This is the rear half of the body of a 230 V rack power strip, 1,000 mm long and hung upright. In mm, x runs from mid-length, y from the centre plane and z from the front surface.

- It closes over a front half 52 wide, whose tongues measure 48.1 across and run from z −15 to −27.
- The tongues are tapped at z −22.5: M2.5 at x −467, −66 and 467; M4 for hanging buttons at x ±283.15 and ±339.15.
- M2.5 screws enter the end caps at x −489.0, z −34.0 and x 493.5, z −33.5, on both sides.
- The cord end slopes from x −476.9 at z 0 to x −500 at z −40, then runs square.
- The back takes M4 buttons at x −271.65 and 350.65, and an M4 earth connection at x −450, y 8.
- Relays reach z −47; wires up to 3.4 thick run beside them, down to z −50.3, and a 0.5 liner lies behind both.
- The sides stay flush. One button may carry 45 N.
- 10,000 a year.

The section is the same along the whole length, so I extrude it in aluminium 6063-T6 as a plain U and saw it to length and slope. The toe is then milled square.

The inside is 48.4 mm wide, which leaves 0.15 mm a side over the tongues. Powder coat of 0.07 mm on both faces would use nearly all of that, so the laps are masked. The earth point stays bare too.

The walls are 1.8 mm thick because an M2.5 countersunk head is 1.55 mm deep and must not stand out. The floor's inner face lies at z −51.2. That leaves 4.2 mm behind the relays and 0.9 mm behind the wires, enough for the 0.5 mm liner and 0.4 mm of play.

The side holes for the buttons are 4.5 mm, so the M4 thread passes freely to the tongue. In the back, 5.4 mm holes take self-clinching M4 nuts, since 1.8 mm of aluminium gives little thread. A 4 mm hole takes a pressed earth stud.

The part in CadQuery (millimetres):

```python
"""Base."""

from math import radians, tan
import cadquery as cq

LENGTH, WIDTH, DEPTH, WALL = 1000, 52, 53, 1.8
END, INSIDE, FLOOR = LENGTH / 2, WIDTH / 2 - WALL, WALL - DEPTH
SEAM = -15
SLANT, SLANT_DROP = 30, 40  # the cord end leans back from the toe
BROW_X = -END + SLANT_DROP * tan(radians(SLANT))
SLOPE = cq.Location((BROW_X, 0, 0), (0, 1, 0), SLANT)  # frame of the slanted end: x inward, z up the slope
LAP_Z, LAP_SCREWS = -22.5, (-467, -66, 467)
SCREW_CLEAR = 2.9
SCREW_HEAD = 5.6
BUTTON_SPAN, BUTTON_SHIFT = 622.3, 28  # rack keyholes 14 U apart, at two heights
SIDE_MOUNTS = [s * BUTTON_SPAN / 2 + t * BUTTON_SHIFT for s in (-1, 1) for t in (-1, 1)]
BACK_SHIFT = 39.5  # brings both back buttons between relays
BACK_MOUNTS = [s * BUTTON_SPAN / 2 + BACK_SHIFT for s in (-1, 1)]
STUD_AT = (-450, 8)
STUD_D = 4
CLINCH = {4: (5.4, 7.9), 5: (6.4, 8.7)}  # shank and body of the self-clinching nuts
CAP_SCREW, CAP_SCREW_Z = 6.5, -33.5
CORD_CHEEK_SCREW = -35.5
CORD_SIDE_SCREW = (SLOPE * cq.Location((CAP_SCREW, 0, CORD_CHEEK_SCREW))).toTuple()[0]
CAP_SIDE_SCREWS = [(CORD_SIDE_SCREW[0], CORD_SIDE_SCREW[2]), (END - CAP_SCREW, CAP_SCREW_Z)]


def csk_on_sides(body, points, diameter):
    """Countersunk holes in both side walls at (x, z) points."""
    for s in (-1, 1):
        wall = cq.Workplane(cq.Plane((0, s * WIDTH / 2, 0), (1, 0, 0), (0, s, 0)))
        body = (
            body.copyWorkplane(wall)
            .pushPoints([(x, -s * z) for x, z in points])
            .cskHole(diameter, SCREW_HEAD, 90, WALL)
        )
    return body


half = [(WIDTH / 2, -DEPTH), (WIDTH / 2, SEAM), (INSIDE, SEAM), (INSIDE, FLOOR)]
base = (
    cq.Workplane("YZ")
    .polyline(half + [(-y, z) for y, z in half[::-1]])
    .close()
    .extrude(END, both=True)
)
base = base.edges("|X").edges("<Z").fillet(0.8)
base = base.edges("|X").edges(">Z").edges("<Y or >Y").fillet(0.5)

# slanted cord end
base = base.cut(
    cq.Workplane(cq.Plane(SLOPE)).center(-DEPTH / 2, 0).box(DEPTH, 2 * WIDTH, 4 * DEPTH)
)

base = csk_on_sides(base, [(x, LAP_Z) for x in LAP_SCREWS] + CAP_SIDE_SCREWS, SCREW_CLEAR)
base = csk_on_sides(base, [(x, LAP_Z) for x in SIDE_MOUNTS], 4.5)

floor = cq.Workplane("XY", origin=(0, 0, FLOOR))
base = base.copyWorkplane(floor).pushPoints([(x, 0) for x in BACK_MOUNTS]).hole(CLINCH[4][0], WALL)
base = base.copyWorkplane(floor).pushPoints([STUD_AT]).hole(STUD_D, WALL)

result = base
```
